- Job: the fixed index face of a gripper mount. An angle bracket is turned on it by hand, pinned and clamped.
- Datum: the index axis.
- Bracket side: a flat leg with a 65 mm round end and eight 6 mm pin holes, 27° apart on a 50 mm circle. The pin enters this part by 10 mm. A centring ring of 15.94 mm diameter stands out of the leg by about 2.4 mm.
- Other side: a 50 mm square block with an M8 thread on the axis. Two 6 mm dowels stand 7 mm out of it, at (−15, 15.5) and (15, −15.5) mm.
- One M8 screw passes through bracket and this part into the block.
- The bracket must be settable all the way round.
- Torque about the axis: 36 N m.
- Diameter: 65 mm at most.
- 300 a year.

The bracket's eight holes span only 189°, so a single pin hole here would not cover a full turn. I put four at 90° on the 50 mm circle. Against the 27° pitch they give settings no more than 18° apart, all round.

A disc suits turning from 6061-T6 bar, with the holes drilled and reamed from both faces afterwards. At 60 mm diameter, 2 mm of rim remains outside the pin holes. At 13 mm thick it takes the pin's full 10 mm, and the two blind dowel holes, reamed 8 mm deep, do not break through.

At 36 N m the pin presses with 36/0.025 = 1.4 kN. Over 6 × 10 mm that is 24 MPa, which aluminium carries even if the screw's friction is ignored. A 16 mm recess, 2.5 mm deep, takes the centring ring, and a 9 mm hole clears the M8 screw.

The part in CadQuery (millimetres):

```python
"""Flange."""

import math
import cadquery as cq

CLEAR = {3: 3.4, 4: 4.5, 5: 5.5, 6: 6.6, 8: 9}  # ISO 273 medium
DOWEL = 6
LEAD = 0.5  # lead-in at the mouth of a hole
POINT = 140  # carbide drills
BOLT_X, BOLT_Z = 15, 15.5
FLANGE_D, FLANGE_T = 60, 13
INDEX_R = 25
RING_D = 16
RING_SEAT = 2.5

POST_DOWELS = [(BOLT_X, BOLT_Z), (-BOLT_X, -BOLT_Z)]

# Disc with the counterbored centre hole
flange = (
    cq.Workplane("XY")
    .circle(FLANGE_D / 2)
    .extrude(FLANGE_T)
    .edges("%CIRCLE")
    .chamfer(0.6)
    .faces(">Z")
    .workplane(origin=(0, 0, FLANGE_T))
    .cboreHole(CLEAR[8], RING_D, RING_SEAT)
    .faces(">Z")
    .edges(cq.selectors.RadiusNthSelector(0))
    .chamfer(LEAD)
)

# Index cross, reamed through
flange = (
    flange.faces(">Z")
    .workplane(origin=(0, 0, FLANGE_T))
    .polarArray(INDEX_R, 0, 360, 4)
    .cskHole(DOWEL, DOWEL + 2 * LEAD, 90)
)

# Post dowels, reamed 8 deep from below; the drill goes 1 deeper
core = DOWEL - 0.2
depth = 8
drilled = depth + 1
point = core / 2 / math.tan(math.radians(POINT / 2))
dowel_hole = (
    cq.Workplane("XZ")
    .polyline([
        (0, -0.3),
        (DOWEL / 2 + LEAD + 0.3, -0.3),
        (DOWEL / 2, LEAD),
        (DOWEL / 2, depth),
        (core / 2, depth),
        (core / 2, drilled),
        (0, drilled + point),
    ])
    .close()
    .revolve(360, (0, 0), (0, 1))
)
for x, z in POST_DOWELS:
    flange = flange.cut(dowel_hole.translate((-x, z, 0)))

result = flange
```
